An arm of a drifting float swings up on its hinge and must stop level, quietly, against the hub. This part is the cushion between them.

- The hub's rim is a vertical cylinder of radius 76 mm. It reaches from 8 to 17 mm above the hinge axis.
- The arm carries a flat plate facing the rim, 4.7 mm away when level. The plate is 34 mm wide, ends 16 mm above the axis and is 4.6 mm thick.
- The plate has two 3.6 mm holes, 5.5 mm either side of the middle and 12 mm above the axis. Behind it a rib fills the middle 3 mm, and fins begin 10 mm from the middle.
- Normal push is small and repeats with every wave. The worst is 850 N.
- Sun and salt water for a year. It should go on without tools or glue.
- 6,000 are needed yearly.

Rubber is the obvious cushion. EPDM stands sun and sea water, and at 85 Shore it is hard enough for the peak load.

The pad is 33 × 8 mm, nearly as wide as the plate. Its face is hollowed to the rim's radius of 76 mm, so it touches over its full width at once. Some 225 mm² bear the 850 N, at 3.8 MPa. On a flat face the load would start on a line in the middle.

It is 5 mm thick at the middle for a gap of 4.7, so with the arm level the rubber is squeezed by 0.3. At 85 Shore that takes over 100 N; under the small normal push the arm rests up to about 1° lower.

Two studs button through the plate. Their stems are 3.6 mm thick and 4.6 long, with barbs 0.5 larger in radius and tapered tips. They stay clear of rib and fins.

The press mould parts at the back, which keeps flash off the working face; the barbs strip out of the cavity.

The part in CadQuery (millimetres):

```python
"""Buffer. z = 0 is its back, which lies on the arm's plate; the studs point to +z and the hollowed face to -z.
y points up, and y = 0 is 12 above the hinge axis."""

import cadquery as cq

LEAD_IN = 0.5
HUB_D = 152
BUFFER_W = 33
BUFFER_H = 8
BUFFER_T = 5
BUFFER_CORNER_R = 1
STUD_SPACING, STUD_D, STUD_L, STUD_BARB, STUD_HEAD_L = 11, 3.6, 4.6, 0.5, 3

stem, barb, tip = STUD_D / 2, STUD_D / 2 + STUD_BARB, STUD_L + STUD_HEAD_L

hub = cq.Workplane("XZ").center(0, -BUFFER_T - HUB_D / 2).circle(HUB_D / 2).extrude(BUFFER_H, both=True)
buffer = (
    cq.Workplane("XY")
    .rect(BUFFER_W, BUFFER_H)
    .extrude(-2 * BUFFER_T)
    .edges("|Z")
    .fillet(BUFFER_CORNER_R)
    .cut(hub)
    .faces("<Z")
    .edges()
    .fillet(BUFFER_CORNER_R / 2)
)

stud = (
    cq.Workplane("XZ")
    .polyline([(0, 0), (stem, 0), (stem, STUD_L), (barb, STUD_L), (barb, STUD_L + LEAD_IN), (stem - LEAD_IN, tip), (0, tip)])
    .close()
    .revolve(360, (0, 0, 0), (0, 1, 0))
)
for x in (-STUD_SPACING / 2, STUD_SPACING / 2):
    buffer = buffer.union(stud.translate((x, 0, 0)))

result = buffer
```
